Pretend salt and pepper stand on the top shelf of a toy kitchen, and a child takes them down to season the food.

- The shelf is flat and 70 mm deep in front of the board behind it. The two shakers stand 60 mm apart between centres.
- Each must fit a small hand and read at once as a jar with a cap.
- It stays standing if the shelf leans by 10 degrees.
- Nothing may come off or out of it, and it must be too big to swallow: over 32 mm across.
- It is dropped on hard floors and sucked.
- Two in each kitchen, so 40,000 a year.

Nothing has to come out of it, so the shaker is one solid piece with no cap to lose. It is turned from beech with the grain along its axis and coated white. Beech takes drops well and turns to a smooth surface.

The body is 36 mm across and 48 mm high. That is too wide to swallow, suits a small hand and leaves 24 mm between the two on the shelf. A step of 2.5 mm in radius marks the cap, which is 31 mm across and domed with a 15 mm radius. The total height is 68 mm.

The foot is drawn in slightly and stands on a flat 34 mm across. The centre of mass is about 30 mm up, so the shaker tips only at about 29 degrees. The body has 2 mm radii at its upper edge and where the foot begins, which spares the coating when it is dropped.

The part in FreeCAD (millimetres):

```python
"""Shaker."""

import math

import FreeCAD as App
import Part
from FreeCAD import Vector

JAR_R = 18
SHAKER_H = 68

# from the free end to the foot
top = Part.makePolygon([Vector(0, 0, SHAKER_H), Vector(JAR_R - 2.5 - 15, 0, SHAKER_H)])
dome = Part.Arc(
    Vector(JAR_R - 2.5 - 15, 0, SHAKER_H),
    Vector(
        JAR_R - 2.5 - 15 + 15 * math.sin(math.radians(45)),
        0,
        SHAKER_H - 15 + 15 * math.cos(math.radians(45)),
    ),
    Vector(JAR_R - 2.5, 0, SHAKER_H - 15),
).toShape()
side = Part.makePolygon([
    Vector(JAR_R - 2.5, 0, SHAKER_H - 15),
    Vector(JAR_R - 2.5, 0, 48),
    Vector(JAR_R, 0, 48),
    Vector(JAR_R, 0, 2),
    Vector(JAR_R - 1, 0, 0),
    Vector(0, 0, 0),
    Vector(0, 0, SHAKER_H),
])
profile = Part.Face(Part.Wire(top.Edges + [dome] + side.Edges))
shaker = profile.revolve(Vector(0, 0, 0), Vector(0, 0, 1), 360)

# shoulder and foot of the jar
rims = [
    e for e in shaker.Edges
    if isinstance(e.Curve, Part.Circle) and abs(e.Curve.Radius - JAR_R) < 1e-6
]
shaker = shaker.makeFillet(2, rims)

result = shaker
Part.show(result)
```
